Inside a wheeled washing robot, an upright wall parts the left gearmotor from the drive chain, shields the chain from above and carries the edge of a battery tray. Measured from the front axle's centre on the wall's motor side (x outward, y rearward, z up), it stands on a floor at z −65 with slots for 3 mm feet, 30 long, at y −40, 180 and 400, fits between end walls at y −89 and 477 and a side plate at x 86 (inside which the rear end wall's 3 mm side flange turns forward, with a 4 mm inner bend radius), and meets the tray at z 74. It holds a flange bearing at y 0 (two M10, 90 apart along y, its grub screws reached from above at x 31.5), a reducer at y 376.2 (60 mm pilot, four M6 on 75, 35 N m) and an M8 chain tensioner bolt that slides at y 160 from z 12 to 48; a tray nut, 11 mm across, hangs at x 49, y 321.5. Ten a year, in spray.

One bend does both jobs: the wall stands between motor and chain, and an 81 mm flange along its top covers the chain and bears the tray. It stops 5 mm short of the side plate. The wall is 565 mm long in a gap of 566 mm, which leaves 0.5 mm at each end; at full length it would have no play to go in. The flange's rear outer corner is cut off by 5 mm: a square one would still touch the bend of the end wall's side flange, and at full length would run 0.5 mm into it.

The sheet is 3 mm 5052-H32, laser-cut so that the bearing and reducer holes come from one cut. The bearing can still shift 1.5 mm on its M10 bolts, which have 11 mm holes here and 12 mm holes in its housing; the tensioner takes up the slack. The reducer's pilot fits a 60.2 mm hole. Its 35 N m puts only 35/(4 × 0.0375) = 233 N on each M6 screw.

The tensioner's slot is 8.8 mm wide, so the square neck of a carriage bolt slides in it but cannot turn. An M8 neck may measure up to 8.58 mm, and would jam in a slot of 8.5 mm. The tensioner's slot runs 4 mm beyond the bolt's travel at each end. A 10 mm hole in the flange passes a key to the bearing's grub screws, and a 14 mm hole clears the tray nut.

Three tabs locate the wall in the floor for welding. The lower corners are cut off by 10 mm, so water can pass to the drains.

CAD program (CadQuery, mm):

```python
"""Left inner wall. Its top flange guards the chain and carries the battery tray; its lower corners are cut off as drains.
The origin lies in the robot's middle, on the ground under the front axle: the brief's datum is at (79, 0, 148)."""

import math
import cadquery as cq


def sin(degrees):
    return math.sin(math.radians(degrees))


def cos(degrees):
    return math.cos(math.radians(degrees))


PLATE, PLATE_R = 3, 4  # chassis: thickness, inner bend radius
CLEAR = {3: 3.4, 4: 4.5, 5: 5.5, 6: 6.6, 8: 9, 10: 11, 16: 17.5}  # clearance holes
CUT_PLAY = 0.2  # of a tab, pilot or shaft in a laser-cut opening
TYRE_D = 296
AXLE_Z = TYRE_D / 2
PITCH, TEETH, LINKS = 9.525, 19, 98  # roller chain 06B-1
WHEELBASE = (LINKS - TEETH) * PITCH / 2
TUB_FRONT = -92
TUB_REAR = 480
FLOOR_Z = 83
INNER_X, INNER_TOP, GUARD_W = 79, 222, 81  # the inner walls part the gearmotors from the chains
WALL_TAB, WALL_TAB_Y = 30, (-40, 180, 400)  # their tabs stand in slots in the floor
END_PLAY, GUARD_CUT = 0.5, 5  # play at each end wall; how far the flange's rear outer corner is cut off
AXLE_HOLE = 36
KEY_HOLE = 10
DRAIN = 10
BATTERY_L = 240
BUFFER_H = 40
BUFFER_SQUEEZE = 1.5
BATTERY_REAR = TUB_REAR - BUFFER_H + BUFFER_SQUEEZE
BATTERY_Y = BATTERY_REAR - BATTERY_L / 2
STRAP_SCREW_X = 128
BEARING_BOLTS = 90
BEARING_GRUB = 28.5
CHAIN_H = 8.26
PITCH_R = PITCH / 2 / sin(180 / TEETH)
BOBBIN_D = 30
BOBBIN_Y, BOBBIN_TRAVEL = 160, 36  # set down on the upper run, it takes up 7 mm of chain
BOBBIN_Z = AXLE_Z + PITCH_R + CHAIN_H / 2 + BOBBIN_D / 2
NECK_SLOT = 8.8  # an M8 carriage bolt's square neck measures up to 8.58
GEAR_PILOT, GEAR_PCD = 60, 75  # worm reducer NMRV 040

front, rear = TUB_FRONT + PLATE + END_PLAY, TUB_REAR - PLATE - END_PLAY
bend = PLATE_R + PLATE  # outer radius
gear_square = GEAR_PCD * cos(45)

# wall and guard, bent from one sheet
part = (
    cq.Workplane("XZ", origin=(0, rear, 0))
    .moveTo(INNER_X, FLOOR_Z)
    .lineTo(INNER_X, INNER_TOP - bend)
    .tangentArcPoint((INNER_X + bend, INNER_TOP), relative=False)
    .lineTo(INNER_X + GUARD_W, INNER_TOP)
    .lineTo(INNER_X + GUARD_W, INNER_TOP - PLATE)
    .lineTo(INNER_X + bend, INNER_TOP - PLATE)
    .tangentArcPoint((INNER_X + PLATE, INNER_TOP - bend), relative=False)
    .lineTo(INNER_X + PLATE, FLOOR_Z)
    .close()
    .extrude(rear - front)
)
part = part.edges("|X and <Z").chamfer(DRAIN)
part = part.edges("|Z and >X and >Y").chamfer(GUARD_CUT)  # clears the bend of the rear end wall's side flange

tabs = (
    cq.Workplane("XY", origin=(INNER_X + PLATE / 2, 0, FLOOR_Z))
    .pushPoints([(0, y) for y in WALL_TAB_Y])
    .rect(PLATE, WALL_TAB)
    .extrude(-PLATE)
)
part = part.union(tabs)

# openings in the wall: axle and bearing, reducer, bobbin
part = (
    part.copyWorkplane(cq.Workplane("YZ", origin=(INNER_X + PLATE, 0, 0)))
    .pushPoints([(0, AXLE_Z)])
    .hole(AXLE_HOLE, PLATE)
    .pushPoints([(-BEARING_BOLTS / 2, AXLE_Z), (BEARING_BOLTS / 2, AXLE_Z)])
    .hole(CLEAR[10], PLATE)
    .pushPoints([(WHEELBASE, AXLE_Z)])
    .hole(GEAR_PILOT + CUT_PLAY, PLATE)
    .pushPoints([(WHEELBASE, AXLE_Z)])
    .rect(gear_square, gear_square, forConstruction=True)
    .vertices()
    .hole(CLEAR[6], PLATE)
    .pushPoints([(BOBBIN_Y, BOBBIN_Z - BOBBIN_TRAVEL / 2)])  # keeps the carriage bolt from turning
    .slot2D(BOBBIN_TRAVEL + 8 + NECK_SLOT, NECK_SLOT, 90)
    .cutBlind(-PLATE)
)

# holes in the guard
part = (
    part.copyWorkplane(cq.Workplane("XY", origin=(0, 0, INNER_TOP)))
    .pushPoints([(INNER_X + PLATE + BEARING_GRUB, 0)])
    .hole(KEY_HOLE, PLATE)  # a key reaches the inner bearing's grub screws
    .pushPoints([(STRAP_SCREW_X, BATTERY_Y)])
    .hole(14, PLATE)  # room for the tray nut
)

result = part
```
